- Catches a sprung locking pin, so that a hinged flap on a vehicle's load deck stays shut.
- The flap is 2 mm steel sheet. The pin's axis runs parallel to it, 34 mm from its inner face.
- The pin is 6 mm across and moves 6 mm. Drawn back, its tip is 1.5 mm short of the tab's near face.
- Worst load: 200 kg slips against the tailgate on a 25 degree slope, 830 N at its top edge, 167 mm above the hinge. Two tabs, 92 mm above the hinge, share it: 750 N each, square to the flap.
- Flaps are welded and may stray by 1 mm along their height.
- Outdoors, painted; 1,200 a year.

The pin needs a hole that is close in one direction and forgiving in the other. I cut a slot, 6.8 mm across and 9 mm long. The narrow way faces the load, so the flap has only 0.8 mm of rattle. The long way lies along the flap's height and takes up 1.5 mm of weld error either way.

The tab is a flat piece of 3 mm S235, 48 x 22 mm, laser cut and welded to the flap by its short edge. At 3 mm the extended pin goes right through and stands 1.5 mm proud.

Under 750 N the pin presses on the slot with 750 / (6 x 3) = 42 MPa. The steel beside the slot, 13 x 3 mm, carries 19 MPa. Beyond the slot 10.6 mm remains, so the pin cannot tear out.

CAD program (FreeCAD, mm):

```python
"""Latch tab."""

import FreeCAD as App
import Part
from FreeCAD import Vector

LATCH_IN = 34


def slot(long, wide, z0, z1):
    """A slot along Y, centred on the origin."""
    r = wide / 2
    h = long / 2 - r
    outline = Part.Wire([
        Part.LineSegment(Vector(r, -h, z0), Vector(r, h, z0)).toShape(),
        Part.Arc(Vector(r, h, z0), Vector(0, h + r, z0), Vector(-r, h, z0)).toShape(),
        Part.LineSegment(Vector(-r, h, z0), Vector(-r, -h, z0)).toShape(),
        Part.Arc(Vector(-r, -h, z0), Vector(0, -h - r, z0), Vector(r, -h, z0)).toShape(),
    ])
    return Part.Face(outline).extrude(Vector(0, 0, z1 - z0))


part = Part.makeBox(LATCH_IN + 14, 22, 3, Vector(-14, -11, 0))
part = part.makeFillet(2, [e for e in part.Edges if e.BoundBox.ZLength > 2.9])
part = part.cut(slot(9, 6.8, 0, 3))  # the slot takes up what the welds stray

result = part
Part.show(result)
```
